The steel body of a draw-out circuit breaker has to stay earthed to its cradle while it slides 46 mm forward from connected to disconnected, and has to find that earth again each time it is pushed in from the front. Cradle wall and body side are parallel and 20 apart, but the body can shift 1.5 sideways; the wall has four M4 threads, 12 apart along the travel and 28 apart in height, and in the disconnected position the body's plain side ends 106 behind the front pair. There is one contact on each wall, so 50,000 a year, in the warm air of a closed cubicle.

The contact must press on a moving plate across a gap that varies, so it is a leaf spring: 1.5 mm phosphor bronze strip, blanked and formed on a multi-slide, then silvered to keep the touching faces conductive.

From its screwed foot the leaf rises at 31 degrees toward the rear. The body's edge, coming from the front, therefore meets a ramp and presses the leaf down. Once pressed down, the crest lies 58 behind the front screws, well inside the 106 that the plate still covers when disconnected, and a short tail falls away behind it.

Slits of 2 mm part the leaf into six fingers 6.5 wide, which find the plate separately. Together they have 6 x 6.5 x 1.5 = 58.5 mm² of section.

Each finger is bent 3.2 when fitted. Over 43 mm that gives 3 x 110,000 x 1.83 x 3.2 / 43³ = 24 N, and still about 13 N if the body moves 1.5 away. The bending stress is 24 x 43 / 2.44 = 420 MPa, and 620 if the body moves 1.5 nearer, so the strip must be spring-hard.

The program draws the leaf free, its crest 23.2 off the wall, which is 3.2 more than the gap. Formed with its crest at 20 it would only touch the plate, without force, and would lose it as soon as the body moves away. The body presses the 43 mm down from 31 degrees to about 26.

The part in OpenSCAD (millimetres):

```openscad
// Earth contact.

$fn = 96;

PLATE = 3;
BEND = 3;
CLEAR_4 = 4.5;
CRADLE_X = 167.5;
CRADLE_IN = CRADLE_X - PLATE;
EARTH_LEAF_Y = [138, 150];
LEAF_T = 1.5;
LEAF_SLOPE = 31;
LEAF_SET = 3.2;  // the free crest stands so much higher than the gap
LEAF_FINGERS = 6;
LEAF_FINGER_W = 6.5;
LEAF_SLIT = 2;
EARTH_LEAF_SCREWS = [for (y = EARTH_LEAF_Y, x = [-14, 14]) [x, y]];
CASE_X = 141.5;

BEND_STEPS = 16;
eps = 0.01;

pitch = LEAF_FINGER_W + LEAF_SLIT;
rise = CRADLE_IN - CASE_X - PLATE + LEAF_SET - LEAF_T + BEND / cos(LEAF_SLOPE) - BEND;
root = [EARTH_LEAF_Y[1] + 7, 0];
crest = polar(root, rise / sin(LEAF_SLOPE), LEAF_SLOPE);

function polar(centre, radius, angle) = centre + radius * [cos(angle), sin(angle)];

// Points [position, heading] along the right-hand face of the sheet round a bend at p.
function bend(p, before, after) =
    let (
        side = sign(after - before),
        r = BEND + (side > 0 ? LEAF_T : 0),
        centre = polar(p, r / cos((after - before) / 2), (before + after) / 2 + 90 * side)
    )
    [for (i = [0 : BEND_STEPS])
        let (a = before + (after - before) * i / BEND_STEPS)
        [polar(centre, r, a - 90 * side), a]];

// The section of a sheet that lies to the left of path.
module folded(path, t = PLATE) {
    polygon(concat(
        [for (s = path) s[0]],
        [for (i = [len(path) - 1 : -1 : 0]) polar(path[i][0], t, path[i][1] + 90)]
    ));
}

// Wipes the body's side plate from connected to disconnected; drawn free, before the body presses its crest down by LEAF_SET.
// z counts from the wall's face, y runs to the rear and is 138 at the front screws, x runs along the height from the leaf's middle.
module earth_contact() {
    difference() {
        rotate([90, 0, 90])
            linear_extrude(LEAF_FINGERS * pitch - LEAF_SLIT, center = true)
                folded(concat(
                    [[[EARTH_LEAF_Y[0] - 6, 0], 0]],
                    bend(root, 0, LEAF_SLOPE),
                    bend(crest, LEAF_SLOPE, -LEAF_SLOPE),
                    [[polar(crest, 14, -LEAF_SLOPE), -LEAF_SLOPE]]
                ), LEAF_T);

        // slits between the fingers
        for (k = [1 : LEAF_FINGERS - 1])
            translate([(k - LEAF_FINGERS / 2) * pitch, root[0], root[1]])
                rotate([LEAF_SLOPE, 0, 0])
                    translate([-LEAF_SLIT / 2, 4, -rise])
                        cube([LEAF_SLIT, 4 * rise - 4, 2 * rise]);

        // screw holes
        for (at = EARTH_LEAF_SCREWS)
            translate([at[0], at[1], -eps])
                cylinder(d = CLEAR_4, h = LEAF_T + 2 * eps);
    }
}

earth_contact();
```
